A small servo's output shaft is carried by two identical bearings, so the yearly need is 200,000. One is held in a fixed plastic cover with the shaft turning inside it. The other is held in the plastic output gear and turns round a fixed boss. Both journals are moulded plastic, 4.94 mm across. A 4.9 mm spline must pass through the bearing at assembly. The end faces take the shaft's end thrust: a 5.6 mm collar on the shaft runs against the cover's bearing, and the gear's bearing rests on a 7.2 mm shoulder round the boss.

Each plastic seat is a hole of 8.11 mm, 2 mm deep, with a small lead-in and only about 1 mm of plastic round it. The bearing must stay put without glue. The worst side load is 95 N, at stall; normal motion is a slow swing of 45 degrees each way, at up to 50 rpm. Nobody will oil it again.

Slow swinging under load with no upkeep suits oil-filled sintered bronze. It is pressed to shape, so 200,000 a year need no machining. The bore is 5 mm, which gives the journals 0.06 mm of play and lets the spline through. At a length of 2 mm the pressure is 95 / (5 x 1.9) = 10 MPa, counted between the chamfers.

A plain ring pressed into 1 mm of plastic would stretch the seat all round, and could still creep loose. The outside therefore has 24 straight ribs, 8.2 mm over their tips and 8.0 mm at their roots. In the 8.11 mm seat only the tips bite, by 0.045 mm each, and they also stop the bush from turning. The die forms the ribs in the same stroke.

Both ends are chamfered alike, so it goes in either way round. Each chamfer ends in a narrow land, to spare the punches a feather edge. The land is 0.15 mm wide, both outside at the rib roots and at the bore. The usual least is about 0.13 mm; with a land of only 0.05 mm, the thin lip on the punch would soon chip. The bore's chamfer is kept to 0.05 mm, so that the flat face starts at 5.4 mm. That still leaves the 5.6 mm collar a ring 0.1 mm wide to run on.

CAD program (CadQuery, mm):

```python
"""Output bush. Oil-filled output bush, knurled by its die"""

from math import cos, pi, sin
import cadquery as cq

BUSH_BORE = 5
BUSH_D = 8
BUSH_L = 2
BUSH_RIBS = 24
BUSH_RIB_D = 8.2


def serration(count, root, tip):
    """Section of a straight knurl or spline between two diameters."""
    corners = []
    for k in range(count):
        for share, d in ((-0.42, root), (-0.12, tip), (0.12, tip), (0.42, root)):
            angle = 2 * pi * (k + share) / count
            corners.append((d / 2 * cos(angle), d / 2 * sin(angle)))
    return cq.Workplane("XY").polyline(corners).close()


bore, outside, land = BUSH_BORE / 2, BUSH_D / 2, 0.15  # each chamfer ends in a land, against a feather edge on the punches
half = [(bore, 0.05), (bore + land, 0.05), (bore + land + 0.05, 0), (outside - land - 0.2, 0), (outside - land, 0.2), (BUSH_RIB_D, 0.2)]
bush = (
    cq.Workplane("XZ")
    .polyline(half + [(r, BUSH_L - z) for r, z in reversed(half)])
    .close()
    .revolve(360, (0, 0, 0), (0, 1, 0))
    .intersect(serration(BUSH_RIBS, BUSH_D, BUSH_RIB_D).extrude(BUSH_L))
)

result = bush
```
